A robot's gripper presses on parts through two rubber pads, and each pad, 58 × 22 × 2 mm, needs a backing that is cheap to replace after a collision. Counted outward from the jaw's middle, an aluminium plate 60 mm wide ends at 42 mm and has two M5 threads at 35 mm, 15 to either side; the pad is glued on the same side as that plate, centred at 54 mm, and is pushed away from it with 110 N. Workshop air and some grease surround it, and 600 are used a year.

This is a short cantilever that will be broken now and then, so it should be plain and cheap. I use a flat ABS rectangle, 60 × 40 × 6 mm, with two holes.

It runs from 26 to 66 mm. That covers the whole pad, with 1 mm to spare at the tip, and laps the aluminium plate by 16 mm, so its heel can brace against the plate.

The push bends it most at the screws: 110 N × 19 mm = 2,090 N mm. Between the two 5.5 mm holes and the edges, 49 mm of width remains, which gives 2,090 / (49 × 6² / 6) = 7 MPa. ABS bears several times that, and in a crash it gives way before the metal behind it does.

A mould would not pay for so simple a shape, so it is routed from sheet, with 2 mm corners. A laser would melt and char the edges of ABS this thick, and the fumes contain hydrogen cyanide.

The model, in build123d:

```python
"""Finger."""

import math
from typing import NamedTuple
from build123d import *

PITCH = {3: 0.5, 4: 0.7, 5: 0.8, 6: 1, 8: 1.25, 10: 1.5, 12: 1.75, 16: 2, 20: 2.5}
TAP_DRILL = {3: 2.5, 4: 3.3, 5: 4.2, 6: 5, 8: 6.8, 10: 8.5, 12: 10.2, 16: 14, 20: 17.5}
CLEARANCE = {3: 3.4, 4: 4.5, 5: 5.5, 6: 6.6, 8: 9, 10: 11, 12: 13.5, 16: 18}
COUNTERBORE = {3: 6.5, 4: 8, 5: 10, 6: 11, 8: 15, 10: 18, 12: 20, 16: 36}
UP = (Align.CENTER, Align.CENTER, Align.MIN)


def grid(xs, ys):
    return tuple((x, y) for x in xs for y in ys)


class Bolts(NamedTuple):
    """A pattern of screws. The seat is the face with the threads, and looks toward the heads."""
    m: int
    length: float
    grip: float
    points: tuple = ((0, 0),)
    seat: Plane = Plane.XY
    through: float = 0  # the wall, if it is tapped right through
    fine: float = 0  # the pitch, if it isn't the coarse one

    @property
    def pitch(self):
        return self.fine or PITCH[self.m]

    @property
    def drill(self):
        return self.m - self.fine if self.fine else TAP_DRILL[self.m]

    @property
    def thread(self):
        return self.through or math.ceil(self.length - self.grip + 1.5 * self.pitch)

    @property
    def depth(self):
        return self.through or self.thread + math.ceil(2 * self.pitch)

    def on(self, seat):
        return self._replace(seat=seat)


THICK_PLATE = 6.35
FINGER = (60, 40, 6)
FINGER_AT = 46
FINGER_BOLTS = Bolts(5, 12, FINGER[2], grid((-15, 15), (35,)), through=THICK_PLATE)


def pad(w, h, r, x=0, y=0):
    with BuildSketch() as outline:
        with Locations((x, y)):
            RectangleRounded(w, h, r)
    return outline.sketch


def rod(d, start, end, plane=Plane.XY, points=((0, 0),), mode=Mode.ADD):
    with Locations(*[plane.location * Pos(x, y, start) for x, y in points]):
        Cylinder(d / 2, end - start, align=UP, mode=mode)


def cleared(bolts, sunk=0):
    """Clearance holes through the grip, and counterbores so far above it."""
    rod(CLEARANCE[bolts.m], 0, bolts.grip, bolts.seat, bolts.points, Mode.SUBTRACT)
    if sunk:
        rod(COUNTERBORE[bolts.m], bolts.grip, bolts.grip + sunk, bolts.seat, bolts.points, Mode.SUBTRACT)


outline = pad(*FINGER[:2], 2, 0, FINGER_AT)
thick = FINGER[2]
bolts = FINGER_BOLTS
window = None

with BuildPart() as sheet:
    extrude(outline, thick)
    if window:
        extrude(window, thick, mode=Mode.SUBTRACT)
    cleared(bolts._replace(seat=Plane.XY, grip=thick))

result = sheet.part
```
